The return spring of a prosthetic knee stands in this housing, which hangs from the shin half down into the shin tube; 2,000 a year. Measured upward from the mouth of the tube's clamp, the tube, at least 25 mm inside, reaches up to 33 mm, and above it an M22 × 1 thread runs to a floor at 43.5 mm, with an 18 mm bore beyond. The spring is 17.4 mm across and pushes down with up to 95 N on an 18 mm seat that an M8 adjusting screw on the axis moves between 2.1 and 9.4 mm, a nut 12 mm across flats locks that screw from below, and water that finds its way in has to drain.

The tube leaves 25 mm and the seat needs 18, so the walls have to fit between: 23 mm outside and 18.4 mm inside, 2.3 mm thick. That keeps 1 mm free all round in the tightest tube. I turn the housing in one piece from 6061 bar; 95 N asks little of it.

Its top carries 6.5 mm of M22 × 1 thread with a relief below and a plain nose above, which tightens against the floor in the shin half. The whole spring unit therefore comes out from below once the tube is off.

The bottom is 6.5 mm thick in the middle, for five turns of M8 thread, and its flat underside is the face for the lock nut. Two 2.4 mm holes, 15.8 mm apart, drain the housing at the edge of its floor, and also take a pin spanner, so no flats are needed outside. On a flat floor the seat at its lowest would leave only 0.1 mm of each hole open, and water would stand in the housing. The floor is therefore turned 1 mm deeper everywhere outside a 13 mm middle, on which the seat then rests; water that passes the seat's edge reaches both holes, and the M8 thread keeps its length.

The part in build123d (millimetres):

```python
"""Spring housing. z = 0 is the mouth of the tube's clamp, and z points up. The nose is tightened against the floor of the shin half's thread."""

from build123d import *

LEAD_IN = 0.3
TUBE_DEPTH = 33
HOUSING_THREAD = 22
HOUSING_THREAD_LENGTH = 6.5
HOUSING_HOLE_DEPTH = 10.5
HOUSING_D, HOUSING_BOTTOM, HOUSING_EDGE = 23, -4.4, 1
HOUSING_BORE, HOUSING_FLOOR, HOUSING_RELIEF, THREAD_CHAMFER = 18.4, 2.1, (20.6, 2), 0.7
DRAIN_D, DRAIN_SPACING = 2.4, 15.8  # two drains, which also take a pin spanner
FLOOR_MIDDLE_D, GUTTER_DEPTH = 13, 1  # the seat rests on the middle at its lowest, and the gutter round it leads to the drains
ASSIST_SCREW = 8
HOUSING_TOP = TUBE_DEPTH + HOUSING_HOLE_DEPTH

r, thread, neck, bore = HOUSING_D / 2, HOUSING_THREAD / 2, HOUSING_RELIEF[0] / 2, HOUSING_BORE / 2
shoulder, thread_end = TUBE_DEPTH - HOUSING_RELIEF[1], TUBE_DEPTH + HOUSING_THREAD_LENGTH
with BuildPart() as housing:
    with BuildSketch(Plane.XZ):
        Polygon(
            (0, HOUSING_BOTTOM), (r - HOUSING_EDGE, HOUSING_BOTTOM), (r, HOUSING_BOTTOM + HOUSING_EDGE), (r, shoulder),
            (neck, shoulder), (neck, TUBE_DEPTH), (thread, TUBE_DEPTH), (thread, thread_end - THREAD_CHAMFER), (neck, thread_end), (neck, HOUSING_TOP),
            (bore + LEAD_IN, HOUSING_TOP), (bore, HOUSING_TOP - 2 * LEAD_IN), (bore, HOUSING_FLOOR - GUTTER_DEPTH),
            (FLOOR_MIDDLE_D / 2, HOUSING_FLOOR - GUTTER_DEPTH), (FLOOR_MIDDLE_D / 2, HOUSING_FLOOR), (0, HOUSING_FLOOR), align=None)
    revolve(axis=Axis.Z)
    Hole(ASSIST_SCREW / 2)
    with GridLocations(DRAIN_SPACING, 0, 2, 1):
        Hole(DRAIN_D / 2)

result = housing.part
```
